- Moving plate that carries customers' fixtures under a screwdriving head.
- Datum: the plate's middle.
- Below: two supporting strips, x 58.5 to 69 on each side, y ±44, with M4 threads at ±64, ±30 and 4 mm dowels standing 6 mm high at ±64, 0.
- Above: fixture bases of 140 x 160 mm, M5 screws on a 25 mm grid over 100 x 150 mm, and 5 mm locating pins at -65, -65 and 65, 65.
- Load: 120 N downward; the screw's position must hold within 0.1 mm in all.
- A fixed unit stands 80 mm from the middle on one side.
- A fixed cover lies 5 mm below the plate, between the strips.
- Fixtures must lie flat. They are changed often.
- 600 a year.

Flatness comes first, so I start from 6061 tooling plate and mill the outline and holes on a vacuum table. The size is 156 x 176 mm: it holds the 140 x 160 mm base and still passes the fixed unit by 2 mm.

The plate spans 117 mm between its supports. At 8 mm thick and counting only the 88 mm above them, 120 N in the middle bends it by 120 x 117³ / (48 x 69,000 x 3,755) = 0.015 mm. The same thickness lets M4 heads sink 4.4 mm, with 3.6 mm left under them, and gives the 35 M5 threads 8 mm of length. They run right through, so a fixture's screws may reach at most 12 mm below its base; at 13 mm they touch the cover.

Two fits locate it. The fixture's pins get a 5 H7 hole at -65, -65 and, at 65, 65, a slot toward it, 5 H7 wide and 7 mm long. With two round holes of 5.01 mm and 5 mm pins, an error of more than 0.01 mm in their 184 mm spacing jams the fixture; the slot allows 1 mm either way. The dowels below enter one round hole and one short slot, so a small error in their spacing cannot jam the plate.

The part in CadQuery (millimetres):

```python
"""Table."""

import math

import cadquery as cq


def pair(half, middle=0):
    return (middle - half, middle + half)


def grid(us, vs):
    return [(u, v) for u in us for v in vs]


CLEARANCE = {3: 3.4, 4: 4.5, 5: 5.5, 6: 6.6, 8: 9, 10: 11}
HEAD_ROOM = {3: 6.5, 4: 8, 5: 10, 6: 11, 8: 14}
FLUSH_SEAT = 4.4  # sinks an M4 cap screw
DOWEL_SLIP = 4.03
TABLE_SIZE, TABLE_R = (156, 176, 8), 4
TABLE_SCREWS, SADDLE_DOWELS = grid(pair(64), pair(30)), grid(pair(64), [0])
TABLE_GRID = grid(range(-50, 51, 25), range(-75, 76, 25))  # M5
TABLE_DOWELS, FIXTURE_DOWEL = [(-65, -65), (65, 65)], 5.01  # 5 H7


def dowel_seats(body, points, d=DOWEL_SLIP):
    """A hole for the first dowel, and a short slot toward it for the second."""
    hole, slot = points
    angle = math.degrees(math.atan2(slot[1] - hole[1], slot[0] - hole[0]))
    return (
        body.pushPoints([hole])
        .hole(d)
        .pushPoints([slot])
        .slot2D(2 + d, d, angle)
        .cutThruAll()
    )


w, length, t = TABLE_SIZE
table = (
    cq.Workplane("XY")
    .box(w, length, t, centered=(True, True, False))
    .edges("|Z")
    .fillet(TABLE_R)
    .faces(">Z")
    .workplane(origin=(0, 0, t))
    .pushPoints(TABLE_SCREWS)
    .cboreHole(CLEARANCE[4], HEAD_ROOM[4], FLUSH_SEAT)
    .pushPoints(TABLE_GRID)
    .hole(5)
)
table = dowel_seats(table, TABLE_DOWELS, FIXTURE_DOWEL)
table = dowel_seats(table, SADDLE_DOWELS)

result = table
```
